Four of these parts, two above and two below, guide the sprung drive of a bench mixer, which sinks by 1.5 mm when a tube is pressed on its head; they may have no play, because a load turning at up to 3,500 rpm would rattle it. Each part joins a fixed block to a moving one, whose faces are 20 mm wide and 10 mm deep, lie 73 mm apart between centres, stay parallel and take two M4 screws each, 11 mm apart across the width. At 1 mm of travel one part may resist with at most 2.2 N, a hand leaning on the mixer, with the drive down on its stops, can push or pull it lengthwise with about 50 N, a little spilt liquid may reach it, and the yearly need is 12,000.

A flat strip clamped at both ends bends up and down but has no joint that could rattle. The blocks leave 63 mm of it free, and I make it as wide as they are, 20 mm, so the thickness decides the rest.

- At 0.4 mm it resists with 12EI/L³ = 12 x 190,000 x 0.107/63³ = 0.97 N/mm. At 0.6 mm that would be 3.3 N/mm, over the limit.
- Pushed lengthwise, with the drive held by its stops, it buckles at 4π²EI/L² = 200 N, well above the hand's 50 N.
- At full travel the bending stress is 3Etd/L² = 3 x 190,000 x 0.4 x 1.5/63² = 86 MPa, low for hard 301 strip.

Stainless strip needs no coating on its cut edges. At 12,000 a year the part is pierced and blanked flat, with 4.5 mm holes for the M4 screws and corners rounded to 2 mm.

The model, in build123d:

```python
"""Leaf."""

from build123d import *

LEAF_T = 0.4
LEAF_FRONT = -45
LEAF_REAR = 28
BLOCK = (20, 10)
BLOCK_HOLES = [(-5.5, 0), (5.5, 0)]
length = LEAF_REAR - LEAF_FRONT
thickness = LEAF_T
radius = 2

with BuildPart() as piece:
    with BuildSketch():
        RectangleRounded(BLOCK[0], length + BLOCK[1], radius)
        with Locations([(0, y) for y in {-length / 2, length / 2}]), Locations(BLOCK_HOLES):
            Circle(2.25, mode=Mode.SUBTRACT)
    extrude(amount=thickness)

result = piece.part
```
